We need the tail wall of a sealed drain crawler. It carries the panel parts and takes the 100 N pull, straight back, when a dead car is dragged out.

Datum is the centre of the outer face, y up, z inward. The side plates bear at x ±22, with M3 screws at y ±26, z 5. Floor and lid, each 8 mm thick, butt against its inner side at z 10, flush with the body's 60 mm height, on 3 mm pins at (±10, ±27).

Panel parts:
- switch, M12, at (−10, 14), and tether socket, M12, at (10, 14); 18 mm flanges, nuts inside, tightened with a socket spanner that needs 18.5 mm of room
- vent, M6, at (14, −3), 12 mm flange
- tow eye, M5, at (0, −13), with its own bonded seal

The first three seal on 1.5 mm cord O-rings of 13, 13 and 7 mm inside diameter. 200 a year.

The plate needs 10 mm of thickness only where screws and pins enter it. I keep that in two bands, 8 mm high, behind lid and floor, and mill everything between them down to a 4 mm wall, which suits the short panel threads.

For the tow eye, take 100 N in the middle of a 44 mm span: 1,100 N mm. On a 20 mm strip, less the 5.2 mm hole, that makes 28 MPa, far below what 6061-T6 bears.

The O-rings lie in recesses 1.15 mm deep, so the 1.5 mm cord is squeezed by 23% while the flanges seat on metal. The recesses are 16, 16 and 10 mm across, inside the flanges. Two 18.5 mm clearances for the spanner cut slightly into the upper band. The outer upper and lower edges are rounded by 2 mm.

It is milled from flat bar in two set-ups, with the corner threads drilled in a jig.

CAD program (FreeCAD, mm):

```python
"""Rear plate."""

import FreeCAD as App
import Part
from FreeCAD import Vector

CORE = {2: 1.6, 3: 2.5, 4: 3.3}
M3_TAP, M3_DRILL = 5.8, 6.6  # blind M3 holes: depth of thread and of core hole
CORD_SEAT = 1.15
CORD_GROOVE = 2
BODY_W = 50
BODY_H = 60
BELLY_Z = 28
MID_Z = BELLY_Z + BODY_H / 2
SIDE_T, END_R = 3, 2
FRAME_W = BODY_W - 2 * SIDE_T
RAIL_T = 8
END_T = 10
END_WALL = 4
PIN_D = 3
PIN_HOLE = 4.5
PIN_X = 10
PIN_Z = 3
SCREW_Z = (BODY_H - RAIL_T) / 2
SWITCH_AT, TETHER_AT, VENT_AT, EYE_AT = (-10, 72, 12), (10, 72, 12), (14, 55, 6), (0, 45, 5)
PANEL_PLAY = 0.2
SPANNER_D = 18.5


def bore(shape, d, depth, mouth, normal=(0, 0, 1)):
    """A hole that goes down from its mouth, against the outward normal."""
    return shape.cut(Part.makeCylinder(d / 2, depth, Vector(*mouth), Vector(*normal) * -1))


def tapped(shape, size, mouth, normal, depth=M3_TAP, drilled=M3_DRILL):
    """A blind thread with its core hole."""
    shape = bore(shape, size, depth, mouth, normal)
    return bore(shape, CORE[size], drilled, mouth, normal)


def corner_holes():
    """Mouth and outward direction of the side screws' threads in an end plate."""
    return [((s * FRAME_W / 2, y, END_T / 2), (s, 0, 0)) for s in (-1, 1) for y in (-SCREW_Z, SCREW_Z)]


def end_pin_places():
    return [(x, s * (BODY_H / 2 - PIN_Z)) for s in (-1, 1) for x in (-PIN_X, PIN_X)]


def end_blank():
    """Outer face on z = 0, y upward from the body's middle."""
    blank = Part.makeBox(FRAME_W, BODY_H, END_T, Vector(-FRAME_W / 2, -BODY_H / 2, 0))
    edges = [e for e in blank.Edges
             if abs(e.CenterOfMass.z) < 0.01 and abs(abs(e.CenterOfMass.y) - BODY_H / 2) < 0.01]
    blank = blank.makeFillet(END_R, edges)
    for x, y in end_pin_places():
        blank = bore(blank, PIN_D, PIN_HOLE, (x, y, END_T))
    for mouth, normal in corner_holes():
        blank = tapped(blank, 3, mouth, normal)
    return blank


def tail_holes():
    return [(x, z - MID_Z, d + PANEL_PLAY) for x, z, d in (SWITCH_AT, TETHER_AT, VENT_AT, EYE_AT)]


def tail_seats():
    """Recesses for the O-rings under the flanges of switch, socket and vent."""
    return [(x, z - MID_Z, d + 2 * CORD_GROOVE) for x, z, d in (SWITCH_AT, TETHER_AT, VENT_AT)]


part = end_blank()
part = part.cut(Part.makeBox(FRAME_W, BODY_H - 2 * RAIL_T, END_T,
                             Vector(-FRAME_W / 2, -BODY_H / 2 + RAIL_T, END_WALL)))
for x, y, _ in tail_holes()[:2]:
    part = bore(part, SPANNER_D, END_T - END_WALL, (x, y, END_T))
for x, y, d in tail_holes():
    part = bore(part, d, END_WALL, (x, y, END_WALL))
for x, y, d in tail_seats():
    part = bore(part, d, CORD_SEAT, (x, y, 0), (0, 0, -1))

result = part.removeSplitter()
Part.show(result)
```
